The deck is the roof of an outdoor patrol robot. Positions are in mm from the floor under the rear axle: x right, y forward, z up.

1. Equipment under it reaches z 540 at x ±80, y 305 to 375, and z 520 at x ±70, up to y 430.
2. A lidar pedestal at (0, 340) has a shoulder 138 across at z 557 and a 120 thread above it, for a ring that presses the deck down.
3. A stop button for a 22 hole stands at (0, 94) and needs a level seat 40 across.
4. A 60 square mast with a 90 square top flange rises through it at (0, -15). Its cover, 146 wide, stands on the deck from y -87 to 54.
5. A lamp 88 × 13 looks rearward at z 501.
6. The tail panel's top edge, up to z 469, must be sheltered from rain.
7. Two M4 screws at x ±215, z 423 are driven from behind. They grip blocks bonded inside the deck, as do three more under its front edge.
8. Sun, rain and people leaning on it. 100 a year.
9. Two flat antennas 50 square lie on it at (±180, -88), with their leads at x ±164, and a plug 6 across sits at (0, 516). Behind the tail panel a service box 178 wide reaches z 420, from y -122 rearward.

Rain decides the shape, so the deck is one shell without seams. I choose 3 mm ABS, vacuum formed and painted: at 100 a year a one-sided tool is enough for a piece nearly 800 mm long.

The crown is domed, so water runs off and the sheet is stiffer under a leaning hand. The rear edge overhangs the tail panel as a brow, and the shell runs on below it as a recessed wall. The brow's underside slopes about 35° rearward of upright. The tool therefore draws at 38°, and the overhang comes free without a loose piece.

A raised seat at z 560 puts the sheet's underside on the lidar's shoulder, with a 123 hole round the thread. The mast passes a 98 square opening with a kerb 4 high, which keeps water that creeps under the cover from running in. A flared lip runs round the skirts. Holes of 9.5 let the M4 screw heads through at the rear.

CAD program (FreeCAD, mm):

```python
"""Deck. One shell from the nose to the tail, with its skirts."""

import math
import FreeCAD as App
import Part
from FreeCAD import Vector

X, Y, Z = Vector(1, 0, 0), Vector(0, 1, 0), Vector(0, 0, 1)
SIDES = (-1, 1)  # left, right
lidar_y = 340
wall = 3
nose_r = 700
dome_r, dome_cross_r, dome_y, dome_z = 1600, 1200, 126, 546
deck_r, deck_mid, deck_side = 2800, 160, [(260, 340), (225, 560)]
deck_draw = 38  # the deck leaves its tool this far rearward of upright, which frees the overhang of its brow
deck_front, deck_rear = [(652, 420), (530, 560)], [(167, 330), (138, 465, 12), (156, 491, 20), (153, 620)]  # under its brow the deck runs on behind the tail panel
brow_r, brow_droop = 1050, 40  # the brow sweeps forward and down to the corners
deck_corner_r, deck_edge_r, cove_r = (26, 16), 12, 3  # the corners at the front and at the rear
deck_rest, rest_z = 6.1, 375  # off the robot, the deck stands on its nose and skirts: the slope of that plane, and its height over the rear axle
rest_at = lambda y, r=0: (y, rest_z + y * math.tan(math.radians(deck_rest)), r)
deck_rim = [(-230, 382), rest_at(-32, 14), rest_at(-18.5, 14), (164, 481, 30), (330, 473, 900), rest_at(572, 150), rest_at(700)]  # the underside of the lip round the deck
deck_trim = [(0, 704, 710), (213.5, 644, 23), (236, 452, 2200), (242, 217, 200), (253, 17, 60), (243, -84, 14), (213, -122)]  # the lip's edge in that plane, from the nose to the tail
deck_end, box_notch = 129, (82, -128, 80, 440)  # where the wall behind the tail panel is sawn off, along the draw; then its notch for the service box, as the deck rests on its lip: half the distance between the centres of the round ends, y, width and top
kerb, kerb_h, mast_opening = 110, 4, 98  # the kerb inside the mast cover keeps the rain from the opening
plug_y, plug_d = 516, 6
plateau, plateau_slope, hump_slope = [(-96, 60), (96, 60), (88, 436, 60), (-88, 436, 60)], 2.4, 42
plateau_z, seat_d, seat_z = 554, 150, 560
stop_y, stop_seat_d, stop_z = 94, 50, 548
access_d = 9.5  # the panels' screws lie sunk behind these holes
deck_screw = (215, 423)
tail_lamp_size = (88, 13)
tail_lamp_z = 501
antenna_at = (180, -88)
ear_y = -104
collar_thread = 120
mast_y = -15


def facing(at, way):
    """The plane through a point whose normal is way."""
    return App.Placement(at, App.Rotation(X, Vector(), way, "ZXY"))


def upright(at, way):
    """The upright plane through a point, with its profiles in (way, z)."""
    return App.Placement(at, App.Rotation(way, Z, way.cross(Z), "XYZ"))


def raised(plane, distance):
    """The plane moved along its normal."""
    return plane * App.Placement(Z * distance, App.Rotation())


def outline(plane, points, grow=0):
    """A face on a plane through points (u, v) or (u, v, corner radius), grown all round."""
    corners = [Vector(p[0], p[1], 0) for p in points]
    turn = math.copysign(1, sum(a.cross(b).z for a, b in zip(corners, corners[1:] + corners[:1])))
    runs = []
    for a, b, c, p in zip(corners[-1:] + corners, corners, corners[1:] + corners[:1], points):
        u, v = (b - a).normalize(), (c - b).normalize()
        b = b + (u + v).cross(Z) * (turn * grow / (1 + u.dot(v)))
        if len(p) > 2 and p[2]:
            r = p[2] + grow * turn * math.copysign(1, u.cross(v).z)
            half = math.acos(u.dot(v)) / 2
            runs.append((b - u * (r * math.tan(half)), b + (v - u).normalize() * (r * (1 / math.cos(half) - 1)), b + v * (r * math.tan(half))))
        else:
            runs.append((b,))
    edges = []
    for run, following in zip(runs, runs[1:] + runs[:1]):
        if len(run) == 3:
            edges.append(Part.Arc(*run).toShape())
        if (following[0] - run[-1]).Length > 1e-6:
            edges.append(Part.LineSegment(run[-1], following[0]).toShape())
    face = Part.Face(Part.Wire(edges))
    face.Placement = plane
    return face


def rectangle(u0, u1, v0, v1, r=0):
    return [(u0, v0, r), (u1, v0, r), (u1, v1, r), (u0, v1, r)]


def both_sides(half):
    """An outline from its half at positive u."""
    return list(half) + [(-p[0], *p[1:]) for p in reversed(half)]


def prism(plane, points, depth, grow=0):
    return outline(plane, points, grow).extrude(plane.Rotation.multVec(Z) * depth)


def tapered(plane, points, depth, grow, widen):
    """A prism that is wider by widen at its far end."""
    near, far = outline(plane, points, grow), outline(raised(plane, depth), points, grow + widen)
    return Part.makeLoft([near.OuterWire, far.OuterWire], True, True)


def slot(plane, length, width, depth):
    """A prism with round ends, whose centres lie length apart."""
    h, r = length / 2, width / 2
    face = Part.Face(Part.Wire([
        Part.LineSegment(Vector(-h, -r, 0), Vector(h, -r, 0)).toShape(),
        Part.Arc(Vector(h, -r, 0), Vector(h + r, 0, 0), Vector(h, r, 0)).toShape(),
        Part.LineSegment(Vector(h, r, 0), Vector(-h, r, 0)).toShape(),
        Part.Arc(Vector(-h, r, 0), Vector(-h - r, 0, 0), Vector(-h, -r, 0)).toShape(),
    ]))
    face.Placement = plane
    return face.extrude(plane.Rotation.multVec(Z) * depth)


def block(x0, x1, y0, y1, z0, z1):
    return Part.makeBox(x1 - x0, y1 - y0, z1 - z0, Vector(x0, y0, z0))


def turned(profile, at, grow=0):
    """A profile (radius, z) revolved about the upright axis through a point."""
    return outline(upright(at, X), profile, grow).revolve(at, Z, 360)


def tan(degrees):
    return math.tan(math.radians(degrees))


def swept(profile, radius, way, inset, middle=0):
    """All that lies behind a face of the skin: its profile swept about a far upright axis."""
    reach = max(p[0] for p in profile)
    centre = way * (reach - radius) + Y * middle
    half = math.degrees(math.asin((520 if way.x else 330) / radius))
    back = reach - (330 if way.x else 560)
    section = outline(upright(Y * middle, way), [*profile, (back, profile[-1][1]), (back, profile[0][1])], -inset)
    section.rotate(centre, Z, -half)
    return section.revolve(centre, Z, 2 * half)


def normal(face):
    """The normal in the middle of a face."""
    u0, u1, v0, v1 = face.ParameterRange
    return face.normalAt((u0 + u1) / 2, (v0 + v1) / 2)


def shared(faces, others):
    theirs = [e for f in others for e in f.Edges]
    return [e for f in faces for e in f.Edges if any(e.isSame(t) for t in theirs)]


def dome_at(x, y):
    return dome_z - dome_r + math.sqrt((dome_r - dome_cross_r + math.sqrt(dome_cross_r ** 2 - x * x)) ** 2 - (y - dome_y) ** 2)


def on_dome(x, y):
    return facing(Vector(x, y, dome_at(x, y)), Vector(dome_at(x - 0.5, y) - dome_at(x + 0.5, y), dome_at(x, y - 0.5) - dome_at(x, y + 0.5), 1))


def dome(inset):
    """All that lies under the deck's crown: an arc across, swept on a larger one along."""
    r, half = dome_cross_r - inset, 290
    edge_z, centre = dome_z - dome_cross_r + math.sqrt(r * r - half * half), Vector(0, dome_y, dome_z - dome_r)
    left, right = Vector(-half, dome_y, edge_z), Vector(half, dome_y, edge_z)
    arc = Part.Arc(left, Vector(0, dome_y, dome_z - inset), right).toShape()
    sides = Part.makePolygon([right, Vector(half, dome_y, 300), Vector(-half, dome_y, 300), left])
    section = Part.Face(Part.Wire([arc, *sides.Edges]))
    section.rotate(centre, -X, -16)
    return section.revolve(centre, -X, 40)


def deck_flank(inset):
    return swept(deck_side, deck_r, X, inset, deck_mid)


def deck_back(inset):
    """All that lies ahead of the brow, its sloping underside and the recessed wall below."""
    (reach, z, _), sag = deck_rear[2], App.Rotation(X, -brow_droop).multVec(Y)
    centre, way, half = Vector(0, -reach, z) + sag * brow_r, X.cross(sag), math.degrees(math.asin(400 / brow_r))
    section = outline(upright(Vector(0, 0, 0), -Y), [*deck_rear, (-20, deck_rear[-1][1]), (-20, deck_rear[0][1])], -inset)
    section.rotate(centre, way, -half)
    return section.revolve(centre, way, 2 * half)


def deck_body(inset):
    """The deck's dome, flanks, nose and brow, rounded into each other."""
    p = block(-264, 264, -200, 680, 366, 552)
    beside = block(150, 270, -210, 685, 345, 555).cut(deck_flank(inset))
    p = p.cut(beside).cut(beside.mirror(Vector(0, 0, 0), X))
    p = p.cut(block(-270, 270, 470, 700, 425, 555).cut(swept(deck_front, nose_r, Y, inset)))
    p = p.cut(block(-270, 270, 300, 700, 340, 430))
    p = p.cut(block(-270, 270, -210, -60, 360, 555).cut(deck_back(inset)))
    for way, r in zip((1, -1), deck_corner_r):
        flanks = [f for f in p.Faces if abs(normal(f).x) > 0.9]
        ends = [f for f in p.Faces if not isinstance(f.Surface, Part.Plane) and way * normal(f).y > 0.7]
        p = p.makeFillet(r - inset, shared(flanks, ends))
    p = p.common(dome(inset))
    crown = max((f for f in p.Faces if normal(f).z > 0.9), key=lambda f: f.Area)
    return p.makeFillet(deck_edge_r - inset, crown.Edges)


def deck_form(inset):
    """The deck as a solid, on the run-off that its lip is trimmed from: outside at inset 0, its tool at inset wall."""
    p = prism(upright(X * (-280 - inset), Y), [*deck_rim, (deck_rim[-1][0], 336 - 2 * inset), (deck_rim[0][0], 336 - 2 * inset)], 560 + 2 * inset, wall - inset)
    p = p.fuse(deck_body(inset)).removeSplitter()
    run_off = [f for f in p.Faces if normal(f).z > 0.5 and max(abs(v.X) for v in f.Vertexes) > 279]
    p = p.makeFillet(cove_r + inset, shared(run_off, [f for f in p.Faces if max(abs(v.X) for v in f.Vertexes) < 279]))
    top = facing(Vector(0, lidar_y, plateau_z), Vector(0, -tan(plateau_slope), 1))
    rows = [(x, y - lidar_y, *r) for x, y, *r in plateau]
    sink = inset * tan(hump_slope / 2)
    hump = tapered(raised(top, -inset), rows, -70, -sink, 70 / tan(hump_slope))
    hump = hump.makeFillet(24 - inset, max(hump.Faces, key=lambda f: f.CenterOfMass.z).Edges)
    hump = hump.common(block(-200, 200, 50, 540, 480, 570))
    p = p.fuse(hump).removeSplitter()
    rim = tapered(raised(on_dome(0, mast_y), kerb_h - inset), rectangle(-kerb / 2, kerb / 2, -kerb / 2, kerb / 2, 12), -16, -sink, 16 / tan(hump_slope))
    rim = rim.makeFillet(6 - inset, max(rim.Faces, key=lambda f: f.CenterOfMass.z).Edges)
    p = p.fuse(rim).removeSplitter()
    for y, d, z in ((lidar_y, seat_d, seat_z), (stop_y, stop_seat_d, stop_z)):
        seat = turned([(-inset, 0), (d / 2, 0, 8), (d / 2 + 14, -8), (d / 2 + 31, -24), (-inset, -24)], Vector(0, y, z), -inset)
        p = p.fuse(seat).removeSplitter()
    return p


def leaning(degrees):
    """The plane whose normal leans so far rearward of upright."""
    return App.Placement(Vector(0, 0, 0), App.Rotation(X, degrees))


def deck_outline():
    return both_sides(deck_trim)[:-1]


def at_rest(x, y, z):
    """A point of the deck, as the deck stands on its lip."""
    return App.Rotation(X, -deck_rest).multVec(Vector(x, y, z))


def deck_holes():
    """Centre and size of the holes for the lidar's pedestal, the stop button, the plug and the antennas' leads."""
    on_crown = [(0, plug_y, plug_d + 1.5), *[(s * (antenna_at[0] - 16), antenna_at[1], 5) for s in SIDES]]
    spots = [(0, lidar_y, seat_z, collar_thread + 3), (0, stop_y, stop_z, 23), *[(x, y, dome_at(x, y), d) for x, y, d in on_crown]]
    return [(at_rest(x, y, z - wall / 2), d) for x, y, z, d in spots]


def mast_cutout():
    half, y = mast_opening / 2, at_rest(0, mast_y, dome_at(0, mast_y)).y
    return rectangle(-half, half, y - half, y + half, 8)


def tail_lamp_slot():
    """Its centre, the length between the centres of its round ends, and its width."""
    return at_rest(0, wall / 2 - deck_rear[2][0], tail_lamp_z), tail_lamp_size[0] - tail_lamp_size[1], tail_lamp_size[1] + 1


rest, (lamp, *lamp_slot), (half, y, width, top) = leaning(deck_rest), tail_lamp_slot(), box_notch
p = deck_form(0).cut(deck_form(wall))
p = p.common(prism(raised(rest, 360), deck_outline(), 220))
p = p.cut(prism(raised(leaning(deck_draw), 300), rectangle(-270, 270, 60, deck_end), 200))
for centre, d in deck_holes():
    p = p.cut(Part.makeCylinder(d / 2, 30, rest.multVec(centre - Z * 15), rest.Rotation.multVec(Z)))
p = p.cut(prism(raised(rest, 520), mast_cutout(), 50))
p = p.cut(slot(rest * App.Placement(Vector(0, y, top - 50), App.Rotation()), 2 * half, width, 50))
p = p.cut(slot(raised(facing(rest.multVec(lamp), rest.Rotation.multVec(Y)), -8), *lamp_slot, 16))
for s in SIDES:
    p = p.cut(Part.makeCylinder(access_d / 2, 30, Vector(s * deck_screw[0], ear_y, deck_screw[1]), -Y))

result = p.removeSplitter()
Part.show(result)
```
